- Closes the outer end of a crane boom and its trolley track, and carries the trolley's end buffer. It must come off to let the trolley out.
- Datum: the boom tube's axis at its end face. The tube is 100 wide and 120 high.
- Fixing points: four M8 threads in the boom's end, 22 mm to each side and 32 mm above and below the axis.
- Track: 80 wide, from 60 to 120 mm below the axis.
- Buffer: rubber, 25 mm in diameter, with an M8 stud; its centre is 91 mm below the axis.
- An upright M8 rod, 220 mm long, stands on the plate above the boom, in its centre plane.
- Load: the trolley arrives at 0.5 m/s with 420 kg swinging 2 m below it, which pushes with about 470 N.
- Indoor use, 200 a year.

A flat plate does all of this, so it is laser-cut from S235 and painted. It is 100 mm wide like the boom and reaches from 125 mm below the axis, 5 mm past the track, to 70 mm above.

The thickness is 12 mm because the upright rod screws into the top edge: an M8 thread leaves 2 mm of steel on each side. That thread is 17 mm deep, and is the only machining after cutting.

The buffer pushes 59 mm below the lower screws. There, two 9 mm holes leave 82 mm of width, and 470 N x 59 mm over 82 x 12²/6 mm³ gives 14 MPa. Five 9 mm holes take the four screws and the buffer's stud with 1 mm of play, so the plate goes back on easily after the trolley has been serviced.

The part in OpenSCAD (millimetres):

```openscad
// End plate. Round the boom tube's middle; y is up, and the face on the boom's end lies at z = 0.

$fn = 96;
eps = 0.01;

BOOM_W = 100;
BOOM_H = 120;
BOOM_Z = 2910;
BOOM_MID = BOOM_Z + BOOM_H / 2;
TIP_HOLE_Y = 22;
TIP_HOLE_Z = 32;
END_PLATE_T = 12;
END_PLATE_Z0 = 2845;
END_PLATE_Z1 = 3040;
TIP_POST_IN = 14;
TRACK_H = 60;
TRACK_T = 5;
TRACK_Z = BOOM_Z - TRACK_H;
WHEEL_D = 48;
AXLE_Z = TRACK_Z + TRACK_T + WHEEL_D / 2;

TIP_HOLES = [for (i = [-1, 1], j = [-1, 1]) [i * TIP_HOLE_Y, j * TIP_HOLE_Z]];

module rounded_rectangle(w, h, r) {
    offset(r = r)
        square([w - 2 * r, h - 2 * r], center = true);
}

// A hole that hangs from z = 0.
module hanging_hole(d, depth) {
    translate([0, 0, -depth])
        cylinder(d = d, h = depth + eps);
}

difference() {
    linear_extrude(END_PLATE_T)
        difference() {
            translate([0, (END_PLATE_Z0 + END_PLATE_Z1) / 2 - BOOM_MID])
                rounded_rectangle(BOOM_W, END_PLATE_Z1 - END_PLATE_Z0, 8);
            for (p = concat(TIP_HOLES, [[0, AXLE_Z - BOOM_MID]]))
                translate(p)
                    circle(d = 9);
        }
    translate([0, END_PLATE_Z1 - BOOM_MID, END_PLATE_T / 2])
        rotate([-90, 0, 0]) {
            hanging_hole(8, TIP_POST_IN + 3);
            hanging_hole(6.8, TIP_POST_IN + 7);
        }
}
```
